Needed: a bracket that grips a robot's limb servo by its tail and joins it to the next bracket. Measure from the servo's shaft axis and its middle plane.

- Servo: 40.5 mm between its two screw faces, 20 mm wide, tail end 30 mm behind the shaft. On each face, holes for 2 mm tapping screws lie 20 mm behind the shaft, 7 mm to each side, and 27 mm behind on the centreline. A 12 mm boss surrounds the shaft.
- A moving yoke swings past both faces; its inside is 26 mm from the middle plane.
- Behind the tail, the next bracket's 2 mm web bolts on square with four M2.5 screws on a 14 mm circle, at 45° to the web's edges. Both webs are set square on a jig, whose pin fills an 8 mm centre hole in each to centre them. Nuts and screw ends may lie on this bracket's side.
- The limb should stay short.
- Torque up to 1.5 N m about the shaft; 17 N of robot weight.

Yearly need: 8,000.

The servo has to slide in easily yet sit tight. The seat is therefore 40.9 mm wide, 0.4 mm more than the case, and the screws draw the cheeks in. It is a short U of 2 mm 5052, pierced and bent in a progressive die, which 8,000 a year supports, and then anodised.

The web's outer face lies 37 mm behind the shaft, leaving 5 mm between web and tail. An 8 mm screw through two 2 mm webs stands 4 mm into that space, so 1 mm remains.

Three screws on each side hold the case. At 1.5 N m the most loaded takes about 1,500 × 7.38 / 261 = 42 N. The 17 N of weight, when it pulls across the limb at the shaft, 22.3 mm from the screws' centre, brings that to about 54 N, still little for 2 mm steel screws. Their heads end 23.75 mm from the middle plane, 2.25 mm inside the yoke. The cheeks stop 10 mm short of the shaft, clear of the boss. Each also has an 8 mm centre hole and a fourth small hole that takes no screw.

The model, in CadQuery:

```python
"""Cradle."""

import cadquery as cq

THICK = 2.0
SERVO_H = 40.5
HOLE_MID = 20.0
SEAT_PLAY = 0.4
SEAT = SERVO_H + SEAT_PLAY
CASE_CLEAR = 2.2
M25_CLEAR = 2.7
BOLT_CIRCLE, CENTRE_HOLE = 14.0, 8.0
BRACKET_W = 20.0
CRADLE_REACH, CRADLE_SPAN = 37.0, SEAT + 2 * THICK


def horn_holes(plane, depth, turn=45, d=M25_CLEAR):
    """The pattern that web and cheeks share: four holes on the bolt circle round a centre hole."""
    return (
        plane.circle(CENTRE_HOLE / 2)
        .polarArray(BOLT_CIRCLE / 2, turn, 360, 4)
        .circle(d / 2)
        .extrude(depth, both=True)
    )


def make_cradle():
    """Short U that holds a servo by its tail.

    z = 0 is the web's outer face; the servo's shaft lies along x at z = CRADLE_REACH, and its middle plane is x = 0.
    """
    centre = CRADLE_REACH - HOLE_MID
    outer = (
        cq.Workplane("YZ", origin=(-CRADLE_SPAN / 2, 0, 0))
        .moveTo(-BRACKET_W / 2, 0)
        .lineTo(BRACKET_W / 2, 0)
        .lineTo(BRACKET_W / 2, centre)
        .threePointArc((0, centre + BRACKET_W / 2), (-BRACKET_W / 2, centre))
        .close()
        .extrude(CRADLE_SPAN)
        .edges("|Y and <Z")
        .fillet(2 * THICK)
    )
    inner = (
        cq.Workplane("XY", origin=(0, 0, THICK))
        .box(SEAT, 2 * BRACKET_W, CRADLE_REACH, centered=(True, True, False))
        .edges("|Y and <Z")
        .fillet(THICK)
    )
    return (
        outer.cut(inner)
        .cut(horn_holes(cq.Workplane("XY"), THICK))
        .cut(horn_holes(cq.Workplane("YZ", origin=(0, 0, centre)), CRADLE_SPAN, 0, CASE_CLEAR))
    )


result = make_cradle()
```
